A fairing is needed for the gap between a UAV's fin and the tailplane above it, six a year, loaded only by air and lifted off together with the tailplane. Forward from the fin's top trailing edge, the fin is 425 mm long and 38 mm thick; the tailplane's mid-plane is 31 mm higher, its section 34 mm thick with the leading edge at 395 mm, and it stands on two 16 mm spacers at 335 and 223 mm, while a 14 mm cable plug rises 16 mm from the fin at 363 mm. The elevator turns 20 degrees each way about an axis at 180 mm, level with that mid-plane, with a nose radius of 8.5 mm, and the rudder's round nose reaches forward to 134.5 mm.

The sides continue the fin's section and the top is hollowed to the tailplane's underside, so the shape curves both ways. At six a year, sintered PA12 suits it.

It starts 0.3 mm above the fin and stays 0.45 mm off the tailplane, so the tailplane's load goes through the spacers and never through the fairing. The spacers' holes are 16.24 mm, which leaves a glue line: the fairing then comes off with them. The plug's hole is 16 mm, 1 mm clear all round.

Ahead of the tailplane the front corner is rounded by 28 mm. Behind 191 mm the top drops to 11 mm and then slopes to 6 mm, which leaves room for the elevator when it swings down. The tail ends at 136.5 mm, 2 mm ahead of the rudder.

CAD program (CadQuery, mm):

```python
"""Saddle. Fills the gap under the tailplane, and comes off with it on the spacers. Its origin is the fin's top trailing edge."""

import math
import cadquery as cq

X, Y = cq.Vector(1, 0, 0), cq.Vector(0, 1, 0)
BOND = 0.12  # glue line, in toughened epoxy
NOSE_HEADING = 87
TAIL_FOIL = ((0.016, 42), (0.11, 15), (0.55, 6), (1.45, None))
FIN_FOIL = ((0.011, 40), (0.085, 12), (0.7, 4), (2.3, None))
SLIDE = 0.15
FIN_LENGTH, FIN_ROOT, FIN_TIP = 970, 555, 425
FIN_Y, FIN_Z = 3985, 44
TAILPLANE_LENGTH, TAILPLANE_ROOT, TAILPLANE_TIP = 800, 290, 160
TAILPLANE_Y, TAILPLANE_Z = 3880, 1045
TAIL_BOLTS_Y = (3650, 3762)
TAIL_POST_D = 16
TAIL_LOOM_Y, TAIL_LOOM_D = 3622, 10
ELEVATOR_CHORD = 75
RUDDER_CHORD, RUDDER_RADIUS = 125, 9.5
SHROUD = 7


def sin(angle):
    return math.sin(math.radians(angle))


def cos(angle):
    return math.cos(math.radians(angle))


def foil_surface(length, root, tip, arcs, wall):
    """One side of a tapered aerofoil, set in by wall: a chain of tangent cones that share the panel's apex."""

    def ruling(p):
        return (X * (length * root) - p * (root - tip)).normalized()

    def line(p, inward):
        return [p + inward * wall + ruling(p) * reach for reach in (-200, length + 200)]

    def flat(first, second):
        return cq.Face.makeFromWires(cq.Wire.makePolygon([*first, *second[::-1]], close=True))

    def cone(start, centre, axis, angle):
        """The outside of a wedge that is turned about the axis."""
        feet = [centre + axis * (p - centre).dot(axis) for p in start]
        profile = cq.Wire.makePolygon([*start, *feet[::-1]], close=True)
        wedge = cq.Solid.revolve(profile, [], angle, centre, centre + axis)
        return next(face for face in wedge.Faces() if face.geomType() == "CONE")

    point, trailing = Y * (-root), cq.Vector(0, 0, 0)
    heading = cq.Vector(0, cos(NOSE_HEADING), sin(NOSE_HEADING))
    inward = heading.cross(ruling(point)).normalized()
    faces = [flat(line(point - heading * 60, inward), line(point, inward))]
    for radius, end in arcs:
        start = line(point, inward)
        centre = point + inward * (radius * root)
        axis = ruling(centre) * -1
        if end is None:
            goal, miss = trailing - centre, radius * root
        else:
            goal, miss = cq.Vector(0, cos(end), sin(end)), 0
        fixed = axis.dot(inward) * axis.dot(goal)
        even, odd = inward.dot(goal) - fixed, axis.cross(inward).dot(goal)
        angle = math.degrees(math.atan2(odd, even) + math.acos(-(fixed + miss) / math.hypot(even, odd)))
        faces.append(cone(start, centre, axis, angle))
        inward = (
            inward * cos(angle)
            + axis.cross(inward) * sin(angle)
            + axis * (axis.dot(inward) * (1 - cos(angle)))
        )
        point = centre - inward * (radius * root)
    faces.append(flat(line(point, inward), line(point + (trailing - point).normalized() * 700, inward)))
    return cq.Shell.makeShell(faces)


def foil_half(length, root, tip, arcs, wall, low=0):
    """The solid between the chord plane (or low beyond it) and one side of the panel."""
    block = cq.Solid.makeBox(length, 1600, 100 + low, cq.Vector(0, -900, -low))
    pieces = block.split(foil_surface(length, root, tip, arcs, wall)).Solids()
    return cq.Workplane(obj=min(pieces, key=lambda solid: solid.Volume()))


height, nose = TAILPLANE_Z - (FIN_Z + FIN_LENGTH), -FIN_TIP
shroud = TAILPLANE_Y - ELEVATOR_CHORD - SHROUD - 4 - FIN_Y
end = -RUDDER_CHORD - RUDDER_RADIUS - 2

# the fin's end section, stood upright
section = (
    foil_half(FIN_LENGTH, FIN_ROOT, FIN_TIP, FIN_FOIL, 0)
    .faces(">X")
    .rotate((0, 0, 0), (0, 1, 0), -90)
    .translate((0, 0, 2 * SLIDE - FIN_LENGTH))
    .val()
)
saddle = cq.Workplane(obj=cq.Solid.extrudeLinear(section, cq.Vector(0, 0, height))).mirror("YZ", union=True)

side = (
    cq.Workplane("YZ")
    .moveTo(nose - 1, 0)
    .lineTo(end, 0)
    .lineTo(end, 6)
    .lineTo(shroud, 11)
    .lineTo(shroud, height)
    .lineTo(nose - 1 + height - 3, height)
    .tangentArcPoint((nose - 1, 3), relative=False)
    .close()
    .extrude(40, both=True)
)
saddle = saddle.intersect(side)

# the underside of the tailplane
tailplane = (
    foil_half(TAILPLANE_LENGTH, TAILPLANE_ROOT, TAILPLANE_TIP, TAIL_FOIL, -3 * SLIDE, 5)
    .mirror("YZ", union=True)
    .mirror("XY")
    .translate((0, TAILPLANE_Y - FIN_Y, height))
)
saddle = saddle.cut(tailplane)

# holes for the tail posts and the loom
posts = (
    cq.Workplane("XY", origin=(0, 0, -1))
    .pushPoints([(0, y - FIN_Y) for y in TAIL_BOLTS_Y])
    .circle(TAIL_POST_D / 2 + BOND)
    .extrude(height + 2)
)
loom = (
    cq.Workplane("XY", origin=(0, TAIL_LOOM_Y - FIN_Y, -1))
    .circle((TAIL_LOOM_D + 6) / 2)
    .extrude(height + 2)
)
result = saddle.cut(posts).cut(loom)
```
